A greeting robot wears a uniform, and each shoulder needs an epaulette with a piped edge and a button. Two per robot, 300 a year.

- Seat: a flat pad, 72 × 34 mm, raised 1 to 4 mm from the chest's curved top and sloping down 11° towards the arm. The pointed end looks towards the neck.
- The seam between the front and back chest shells runs lengthwise along the middle of the seat. The epaulette should hide it, and the shells must still come apart.
- One shape should serve both shoulders.
- Colour differs from the chest's.
- No load except hands brushing over it; indoor use.

Making the outline symmetrical about its length lets one part fit left and right. It is 40 mm wide and about 80 mm long, with a blunt point at the neck end, and overhangs the seat by 1 to 3 mm along each side and by 4 mm at the arm end. Beside the point it falls short: the seat's two neck-end corners show, each a triangle of about 7 × 9 mm. They should come off the chest shells, with a slanting cut from 8 mm along the seat to 10 mm across it, which leaves the rest under the epaulette.

The body is 5 mm thick. The field is sunk by 1.5 mm inside a 4 mm border, which reads as piping without a second part or colour. A 12 mm button stands 3 mm above the border. Its edge is rounded to 2 mm and the border's outer edge to 1 mm, so hands don't catch and paint covers the corners.

It is printed in resin, which sands to a smooth painted face. The underside is flat for adhesive tape. I tape it to the front shell only, so it covers the seam and the back shell still pulls away.

The model, in CadQuery:

```python
"""Epaulette."""

import cadquery as cq

EPAULETTE = (80, 40, 5)

length, width, thick = EPAULETTE
outline = [
    (length / 2, width / 2),
    (12 - length / 2, width / 2 - 2),
    (-length / 2 - 2, 0),
    (12 - length / 2, 2 - width / 2),
    (length / 2, -width / 2),
]

strap = (
    cq.Workplane("XY")
    .polyline(outline)
    .close()
    .extrude(thick)
    .edges("|Z")
    .fillet(3)
    .faces(">Z")
    .edges()
    .fillet(1)
)

# the field inside the piping
field = (
    cq.Workplane("XY", origin=(0, 0, thick))
    .polyline(outline)
    .close()
    .offset2D(-4, "intersection")
    .extrude(-1.5)
)

# the button
button = (
    cq.Workplane("XY", origin=(17 - length / 2, 0, thick - 3))
    .circle(6)
    .extrude(6)
    .faces(">Z")
    .edges()
    .fillet(2)
)

result = strap.cut(field).union(button)
```
